This part holds the tilting head of a 4.1 kg household fan between two legs. Heights are from the floor, widths from the fan's midplane. 100,000 a year.
- Tilt axis: level, 308 high. The head sweeps a 261 mm radius about its middle.
- Each side: a 29 mm rubber washer on the head bears on the leg at 266. A 12.5 mm bush passes through. From outside, a spring presses a 24 mm steel washer inward with 66 N. A 35 mm cap turns with the head, its crown at 298.
- Stops: two lugs a side, 16.2 to 24.7 from the axis, reaching out to 265.4. With the head level they span 15–45° below forward and 105–135° above it. Stop the head there and after 90° upward.
- Before the bushes go in, the head rests on 30 mm rings, 260.5 to 263.1 out.
- Two feet: seats 14 high; 4.2 mm screws from below at ±45 fore and aft, ±202 across, faces 22 high.
- Load: 100 N on the head.

Both legs and their link are one hollow U in polypropylene, injection moulded with 2.5 mm walls. One piece fixes the distance between the pivots without a joint. The core comes from below, so the legs taper: about 150 mm from front to back at the root, 52 mm at the top. A slide forms each pivot bore.

The link's top is 36 mm above the floor, 11 mm under the sweeping head. Ribs both ways stiffen it from below, and bosses take the foot screws.

Inside each leg a keel stands out to 261.3 mm. Its shoulders lie 45° below the axis, front and back: the front one meets a lug at level, the rear one the other lug at 90°. A hollow of 15.5 mm radius in its top carries the 30 mm ring during assembly, 0.5 mm low.

The bush bears on 2.2 mm of wall. If one side took all 100 N, that is 100 / (12.5 × 2.2) = 3.6 N/mm², low for polypropylene.

The part in FreeCAD (millimetres):

```python
"""Stand."""

import FreeCAD as App
import Part
from FreeCAD import Vector
from math import atan2, cos, degrees, radians, sin, tan

WALL, DRAFT = 2.5, 0.6
PIVOT_H = 308
LARGE_PILOT = 3
PAD_R = 25
LEG_IN = 266
LEG_OUT = 297.5
CAP_R = 17.5
LUG_R = (16.2, 24.7)
STOP_ANGLE = 45
STOP_FACE = 261.3
KEEL_L = 120
CRADLE_R = 15.5
BUSH_D = 12.4
WASHER_SEAT = 268.2
WASHER_D = 24
WASHER_T = 2.5
SPRING_FITTED = 16
SPRING_SEAT = WASHER_SEAT + WASHER_T
FLANGE_AT = SPRING_SEAT + SPRING_FITTED
STAND_Z, LINK_TOP, LEG_R, LEG_FLAT, LEG_LEAN, LEG_EDGE = 14, 36, 26, 19, 2.5, 5
LEG_SIDE = [(75.5, 8), (72.5, 42), (60.5, 98), (40, 206)]  # half width, height
LEG_WIDEST = (286, 258)  # where the outer face begins to round, at the pivot and at the root
LEG_FULLNESS, LEG_CONTOURS = 2.7, 12  # the outer face is a superellipse in section
LEG_ROOT_OUT = LEG_OUT + (PIVOT_H - STAND_Z) * tan(radians(LEG_LEAN))
THROAT_R, THROAT_LEAN, LINK_RIBS = 80, 4, (-110, 0, 110)
FOOT_L = 262
FOOT_SCREW_X, FOOT_SCREW_Y, WELL_TOP = 45, 202, 22


def polar(r, angle):
    return r * cos(radians(angle)), r * sin(radians(angle))


def slope(height, angle=DRAFT):
    return height * tan(radians(angle))


def mirrored(shape):
    """The shape's mirror image in the XZ plane."""
    return shape.mirror(Vector(0, 0, 0), Vector(0, 1, 0))


def rounded(corners, radii):
    """A closed outline through the corners, each rounded to its radius, or sharp where that is 0."""
    bends = []
    for k, (corner, radius) in enumerate(zip(corners, radii)):
        back = (corners[k - 1] - corner).normalize()
        ahead = (corners[(k + 1) % len(corners)] - corner).normalize()
        half = back.getAngle(ahead) / 2
        reach = radius / tan(half)
        middle = corner + (back + ahead).normalize() * (radius / sin(half) - radius)
        bends.append((corner + back * reach, middle, corner + ahead * reach))

    edges = []
    for k, (start, middle, end) in enumerate(bends):
        edges.append(Part.LineSegment(bends[k - 1][2], start).toShape())
        if radii[k]:
            edges.append(Part.Arc(start, middle, end).toShape())
    return Part.Wire(edges)


def post(r, z0, z1, draft=DRAFT):
    """A round post of radius r at its tip z1, thicker toward its root z0."""
    height = abs(z1 - z0)
    return Part.makeCone(r + slope(height, draft), r, height, Vector(0, 0, z0), Vector(0, 0, z1 - z0))


def rib(length, width, z0, z1):
    """A straight rib along X, of that size at its tip z1, thicker toward its root z0 above."""
    grow = slope(z0 - z1)
    x, y = length / 2, width / 2
    wedge = Part.makeWedge(-x, z1, -y, -y - grow, -x - grow, x, z0, y, y + grow, x + grow)
    return wedge.rotated(Vector(0, 0, 0), Vector(1, 0, 0), 90)


def leg_rounding():
    """Round a leg's outer face from its widest line: the share of its depth reached, and of its width lost."""
    rays = [polar(1, 90 * k / LEG_CONTOURS) for k in range(LEG_CONTOURS + 1)]
    sizes = [(x ** LEG_FULLNESS + y ** LEG_FULLNESS) ** (1 / LEG_FULLNESS) for x, y in rays]
    return [(y / size, 1 - x / size) for (x, y), size in zip(rays, sizes)]


def leg_outline(depth, narrow, wall):
    """One contour of a leg's rounded outer face."""
    y_top, y_root = (
        widest + depth * (face - wall - widest)
        for widest, face in zip(LEG_WIDEST, (LEG_OUT, LEG_ROOT_OUT))
    )

    def half(w):
        return w - wall - narrow * (w - wall - LEG_FLAT)

    lean = 6.5 * (1 - narrow)
    x, z = polar(half(LEG_R), lean)

    def flank(side):
        curve = Part.BSplineCurve()
        curve.interpolate(
            Points=[Vector(side * half(w), h - PIVOT_H, 0) for w, h in LEG_SIDE] + [Vector(side * x, z, 0)],
            InitialTangent=Vector(-side * slope(1, lean / 4), 1, 0),
            FinalTangent=Vector(-side * slope(1, lean), 1, 0),
        )
        return curve.toShape()

    left, right = flank(-1), flank(1)
    top = Part.Arc(Vector(-x, z, 0), Vector(0, half(LEG_R), 0), Vector(x, z, 0)).toShape()
    w, h = half(LEG_SIDE[0][0]), LEG_SIDE[0][1] - PIVOT_H
    bottom = Part.LineSegment(Vector(w, h, 0), Vector(-w, h, 0)).toShape()
    outline = Part.Wire([left, top, right, bottom])
    tilt = degrees(atan2(PIVOT_H - STAND_Z, y_top - y_root))
    outline.Placement = App.Placement(Vector(0, y_top, PIVOT_H), App.Rotation(Vector(1, 0, 0), tilt))
    return outline


def stand_body(wall):
    """The U of legs and link as a solid, made smaller all round by wall."""
    contours = [leg_outline(depth, narrow, wall) for depth, narrow in leg_rounding()]
    cheek, knee = Part.makeLoft(contours, True, False, False, 8), PIVOT_H - PAD_R

    y = LEG_IN + wall - slope(PAD_R)
    side = [
        (y - slope(knee - LINK_TOP + wall, THROAT_LEAN), LINK_TOP - wall),
        (y, knee),
        (y + slope(80), knee + 80),
    ]
    corners = [Vector(-FOOT_L, y, z) for y, z in side + [(-y, z) for y, z in reversed(side)]]
    radii = [THROAT_R + wall, 150, 0]
    gap = rounded(corners, radii + radii[::-1])
    throat = Part.Face(gap).extrude(Vector(2 * FOOT_L, 0, 0))

    def on_rim(edge):
        middle = edge.valueAt(edge.getParameterByLength(edge.Length / 2))
        distance = throat.distToShape(Part.Vertex(middle))[0]
        return distance < 0.01 and (abs(middle.x) > 1 or middle.z > PIVOT_H)

    leg = Part.Face(contours[0]).extrude(Vector(0, -LEG_OUT, 0))
    other_half = Part.makeBox(400, 100, 800, Vector(-200, -100, -400))
    leg = leg.cut(other_half).cut(throat)
    leg = leg.makeFillet(LEG_EDGE - wall, [edge for edge in leg.Edges if on_rim(edge)])
    leg = leg.fuse(cheek)
    return leg.fuse(mirrored(leg))


def stop_keels(wall):
    """The keel inside each leg, made smaller all round by wall: its hollow cradles the head until the bush is in, and its shoulders stop the lugs"""
    x, z = polar(LUG_R[1] + 0.8, -STOP_ANGLE)
    corners = [(0, 0), (-x, z), (-x - slope(KEEL_L), -KEEL_L), (x + slope(KEEL_L), -KEEL_L), (x, z)]
    outline = Part.Face(Part.makePolygon([Vector(a, b, 0) for a, b in corners + corners[:1]]))
    if wall:
        outline = outline.makeOffset2D(-wall, 2)
    cradle = Part.Face(Part.Wire(Part.makeCircle(CRADLE_R + wall)))
    face = App.Placement(Vector(0, STOP_FACE + wall, PIVOT_H), App.Rotation(Vector(1, 0, 0), 90 - DRAFT))
    for profile in (outline, cradle):
        profile.Placement = face.multiply(profile.Placement)
    keel, hollow = (profile.extrude(Vector(0, 8, 0)) for profile in (outline, cradle))
    keel = keel.cut(hollow)
    return keel.fuse(mirrored(keel))


def pivot_bore(end):
    """The way through a leg: bearing of the bush, seat of the washer, and an opening that the cap never bears on."""
    bearing, seat, cap = BUSH_D / 2 + 0.25, WASHER_D / 2 + 0.3, CAP_R + 0.9
    corners = [
        (0, LEG_IN - 2),
        (bearing, LEG_IN - 2),
        (bearing, WASHER_SEAT),
        (seat, WASHER_SEAT),
        (seat + 0.3, FLANGE_AT),
        (cap - 0.1, FLANGE_AT),
        (cap + slope(end - LEG_OUT), end),
        (0, end),
    ]
    profile = Part.Face(Part.makePolygon([Vector(r, y, PIVOT_H) for r, y in corners + corners[:1]]))
    return profile.revolve(Vector(0, 0, PIVOT_H), Vector(0, 1, 0), 360)


def make_stand():
    screws = [(x * FOOT_SCREW_X, y * FOOT_SCREW_Y) for x in (-1, 1) for y in (-1, 1)]

    room = stand_body(WALL).fuse(stop_keels(WALL))
    # Ribs and screw bosses under the link
    cross_rib = rib(2 * LEG_SIDE[0][0], 1.5, LINK_TOP, STAND_Z + 1)
    for y in LINK_RIBS:
        room = room.cut(cross_rib.translated(Vector(0, y, 0)))
    long_rib = rib(2 * FOOT_SCREW_Y - 20, 1.5, LINK_TOP + 15, STAND_Z + 1)
    long_rib = long_rib.rotated(Vector(0, 0, 0), Vector(0, 0, 1), 90)
    for x in (-1, 1):
        room = room.cut(long_rib.translated(Vector(x * FOOT_SCREW_X, 0, 0)))
    boss = post(4.2, LINK_TOP + 15, WELL_TOP)
    for x, y in screws:
        room = room.cut(boss.translated(Vector(x, y, 0)))

    below = Part.makeBox(400, 800, 100, Vector(-200, -400, STAND_Z - 100))
    stand = stand_body(0).fuse(stop_keels(0)).cut(room).cut(below)
    pilot = post(LARGE_PILOT / 2, WELL_TOP, LINK_TOP + 2)
    for x, y in screws:
        stand = stand.cut(pilot.translated(Vector(x, y, 0)))
    bore = pivot_bore(LEG_OUT + 5)
    return stand.cut(bore).cut(mirrored(bore)).removeSplitter()


result = make_stand()
Part.show(result)
```
